We need the piece that joins the engine's timing gear to an injection pump's camshaft. Peak torque is 180 Nm, pulsing eight times a turn.

Take the large end of the shaft's taper as datum. There the shaft is 24.95 mm across, and it narrows 1:5 over 27 mm. A key 6 mm wide and 20 mm long is centred 14 mm along, its top 13.6 mm from the axis. A nut with a 31 mm face pulls the piece on with 30 kN.

The gear's face must sit 31 mm from the datum. The gear centres on a 90 mm diameter and takes four M10 screws on a 70 mm circle, at 45 degrees to the key. Around the shaft the pump's fixed end lies 7 mm behind the datum; from 51 mm off the axis outward, its bosses and rim reach up to 6 mm ahead of it. Oil splash throughout; 1,500 a year.

Friction on the taper should carry the pulsing torque, with the key only fixing the angle. At a friction of 0.12 the taper needs about 29.5 kN of nut pull for 180 Nm, and 30 kN is available. That leaves under 2% in hand, so both cones must be degreased before fitting and the nut must give its full pull.

That pull presses the bore outward with about 73 MPa. In a 46 mm boss this makes roughly 135 MPa of hoop stress at the taper's large end, low for 42CrMo4. The wall over the keyway is still 9 mm. The keyway is cut 0.3 mm higher than the key, so the cone always seats first, and it runs right through so that it can be broached.

At the gear end the boss opens into a 90 mm flange, 12 mm thick. This gives the M10 screws 12 mm of thread, and the tapped holes go through. The bore keeps its taper over the full 31 mm. The piece is turned, broached, tapped and blackened; oil splash does the rest against rust.

CAD program (FreeCAD, mm):

```python
"""Drive hub, its axis along z. The brief's datum is at z = 181, and the gear's face at z = 212."""

import FreeCAD as App
import Part
from FreeCAD import Vector

SHAFT_D = 25
TAPER = 1 / 5
DRIVE_TAPER = (181, 208)
DRIVE_KEY = (6, 20, 195, 7.6)
HUB_END = 212
HUB_D = 90
HUB_PCD = 70
HUB_LENGTH = HUB_END - DRIVE_TAPER[0]
HUB_BORE = (SHAFT_D - 0.05, SHAFT_D - 0.05 - TAPER * HUB_LENGTH)  # diameters at the two ends
HUB_KEYWAY, HUB_HOLES = 13.9, 10  # keyway's top from the axis; M10 threads for the engine's gear, drawn at full diameter

# Turned outline as (radius, height), with the tapered bore
outline = [
    (HUB_BORE[0] / 2, DRIVE_TAPER[0]),
    (44 / 2, DRIVE_TAPER[0]),
    (46 / 2, 182),
    (46 / 2, 200),
    (HUB_D / 2 - 1, 200),
    (HUB_D / 2, 201),
    (HUB_D / 2, HUB_END - 1),
    (HUB_D / 2 - 1, HUB_END),
    (HUB_BORE[1] / 2, HUB_END),
]
points = [Vector(r, 0, z) for r, z in outline]
profile = Part.Face(Part.makePolygon(points + points[:1]))
hub = profile.revolve(Vector(0, 0, 0), Vector(0, 0, 1), 360)

keyway = Part.makeBox(
    HUB_KEYWAY, DRIVE_KEY[0], HUB_LENGTH, Vector(0, -DRIVE_KEY[0] / 2, DRIVE_TAPER[0])
)

hole = Part.makeCylinder(HUB_HOLES / 2, HUB_LENGTH, Vector(HUB_PCD / 2, 0, DRIVE_TAPER[0]))
holes = [hole.rotated(Vector(0, 0, 0), Vector(0, 0, 1), angle) for angle in (45, 135, 225, 315)]

result = hub.cut([keyway] + holes)
Part.show(result)
```
